The rear of the robot has an opening through which the operator reads a display. On the road and while cutting it must be covered against spray and knocks. The opening is in a flat, nearly upright steel panel. Measured up the panel from its lower fold, and sideways from the middle, it runs from 145 to 312 mm and to 284 mm each side. M6 nuts sit flush in the panel at ±300 mm, 150 and 320 mm up. The panel ends 338 mm up and 341 mm to each side. The cover comes off by hand once it is loosened, often with gloves on. Forty a year.

A flat sheet laid over the opening is enough. I use 2 mm S235, laser-cut with one bend.

It is 628 mm wide and runs from 140 to 334 mm up the panel. So it overlaps the opening by 30 mm at the sides and 22 mm at the top, where water runs down, and stays inside the panel's edges. At the bottom the overlap is only 5 mm.

The lower edge spans 600 mm between screws, and a flat 2 mm edge would flutter. I bend a 22 mm lip outward along it, by 60°. This stiffens the edge. It also gives gloved fingers something to pull, with the thumb on top: a gloved fingertip is about 20 mm thick, and the lip's edge stands 21 mm off the panel. Bent by only 20°, it would stand 8 mm off and keep the finger out. At 60° the lip still slopes down, so water runs off it.

Four 6.6 mm holes match the M6 nuts. The upper corners are rounded by 6 mm and the lip's by 12 mm, so nobody catches a sleeve.

The part in FreeCAD (millimetres):

```python
"""Display lid."""

import math

import FreeCAD as App
import Part
from FreeCAD import Vector

CLEAR = {4: 4.5, 5: 5.5, 6: 6.6, 8: 9, 10: 11, 12: 13.5, 16: 17.5, 20: 22}  # ISO 273 medium
REAR_T = 2
LID_HALF = 314
LID_UP = (120, 334)
LID_SCREWS = [(y, s) for y in (-300, 300) for s in (150, 320)]
BEND_R = REAR_T
FLANGE = 22  # a gloved finger fits behind it
FLANGE_ANGLE = 60


def bent(radius, angle, along=0):
    """A point of the side profile, angle degrees round the bend and then along the straight flange."""
    a = math.radians(angle)
    return Vector(
        -LID_HALF,
        low - radius * math.sin(a) - along * math.cos(a),
        REAR_T + BEND_R - radius * math.cos(a) + along * math.sin(a),
    )


low = LID_UP[0] + 20
inner, outer = BEND_R, BEND_R + REAR_T
back_bottom = Vector(-LID_HALF, LID_UP[1], 0)
back_top = Vector(-LID_HALF, LID_UP[1], REAR_T)

# Side profile of the sheet with its flange
profile = Part.Wire([
    Part.LineSegment(bent(outer, 0), back_bottom).toShape(),
    Part.LineSegment(back_bottom, back_top).toShape(),
    Part.LineSegment(back_top, bent(inner, 0)).toShape(),
    Part.Arc(bent(inner, 0), bent(inner, FLANGE_ANGLE / 2), bent(inner, FLANGE_ANGLE)).toShape(),
    Part.LineSegment(bent(inner, FLANGE_ANGLE), bent(inner, FLANGE_ANGLE, FLANGE)).toShape(),
    Part.LineSegment(bent(inner, FLANGE_ANGLE, FLANGE), bent(outer, FLANGE_ANGLE, FLANGE)).toShape(),
    Part.LineSegment(bent(outer, FLANGE_ANGLE, FLANGE), bent(outer, FLANGE_ANGLE)).toShape(),
    Part.Arc(bent(outer, FLANGE_ANGLE), bent(outer, FLANGE_ANGLE / 2), bent(outer, 0)).toShape(),
])
part = Part.Face(profile).extrude(Vector(2 * LID_HALF, 0, 0))

# Round the corners of the sheet, then those of the flange
corners = [e for e in part.Edges if abs(e.Length - REAR_T) < 1e-4 and e.CenterOfMass.y > LID_UP[1] - 0.01]
part = part.makeFillet(6, corners)
corners = [e for e in part.Edges if abs(e.Length - REAR_T) < 1e-4 and e.CenterOfMass.y < low]
part = part.makeFillet(12, corners)

for x, y in LID_SCREWS:
    part = part.cut(Part.makeCylinder(CLEAR[6] / 2, REAR_T + 2, Vector(x, y, -1)))

result = part
Part.show(result)
```
